On the outside of a robot's cast-iron lower arm stands a round boss with an open hole. Dust and splash water must be kept out of it, and the closure is in plain view.

- Hole: 16 mm diameter, straight, square to the boss's face. It runs right through the arm, 119 mm, and its back end opens into a 2 mm gap between the arm and the shoulder's gearbox.
- The face is flat over about 73 mm, and the closure may not overhang it.
- It carries no load, but must not work loose as the arm swings and stops, nor in an unheated hall in winter.
- It is fitted once, from outside, before the arm is mounted.
- Colour to match the arm.
- 300 a year.

Nothing pulls on this piece, so a press fit is enough and leaves no screw in view. The stem is 16.04 mm in a 16 mm hole and 16 mm long, with a tapered lead-in so that it starts straight. Aluminium shrinks more than iron, but over 40 K that is only about 0.008 mm of the 0.04 mm grip, so it stays tight in winter.

Head, stem and shank are turned in one piece from 50 mm bar of 6061, which machines quickly and takes paint. The head is 48 mm across and 19 mm high, well inside the flat face, so its underside seats all round and covers the mouth of the hole. A 2 mm bevel takes the sharp corner off the outer rim.

The hole runs right through, and the 16 mm stem alone would leave its back end open to dust and splash water from the gap. So a 15.6 mm shank runs on from the stem, and an O-ring near its end, 13 mm in bore and 2 mm thick, closes the back. A press fit there would have to be forced through some 100 mm of hole; the ring is greased and slides in from outside with the cap, squeezed by a quarter. The shank ends 1 mm below the surface, so nothing stands out into the 2 mm gap.

The arm's designer is asked for a 1 mm chamfer at the hole's outer mouth, so that its edge doesn't cut the ring. The head covers it.

The part in build123d (millimetres):

```python
"""Arm boss cap. An O-ring on its shank closes the hole's back end. z = 0 is the boss's face."""

from types import SimpleNamespace
from build123d import *

class Sizes(SimpleNamespace):
    """The named sizes of one piece or unit."""


LEAD_IN = 1
PRESS = 0.04
BOSS_HOLE_D, BOSS_HOLE_L, BOSS_STEM = 16, 119, 16
ARM_BOSS = Sizes(at=(95, 84), r=40, face=231, cap_d=48, cap_h=19)
SHANK = Sizes(play=0.4, sunk=1)  # sunk: below the arm's back face
THIN_RING = Sizes(cord=2, depth=1.5, width=2.7)  # the O-ring and its groove; squeezed by a quarter
O_GROOVE_AT = 2  # from the shank's end


def boss_cap_profile(boss):
    stem, c = BOSS_HOLE_D + PRESS, LEAD_IN
    shank, root, end = BOSS_HOLE_D - SHANK.play, BOSS_HOLE_D - 2 * THIN_RING.depth, SHANK.sunk - BOSS_HOLE_L
    groove = end + O_GROOVE_AT
    return [(0, end), (shank - 2 * c, end), (shank, end + c), (shank, groove), (root, groove), (root, groove + THIN_RING.width), (shank, groove + THIN_RING.width),
            (shank, -BOSS_STEM), (stem, 1.5 * c - BOSS_STEM), (stem, 0), (boss.cap_d, 0), (boss.cap_d, boss.cap_h - 2 * c), (boss.cap_d - 4 * c, boss.cap_h), (0, boss.cap_h)]


profile = boss_cap_profile(ARM_BOSS)

with BuildPart() as piece:
    with BuildSketch(Plane.XZ):
        Polygon(*[(d / 2, z) for d, z in profile], align=None)
    revolve(axis=Axis.Z)

result = piece.part
```
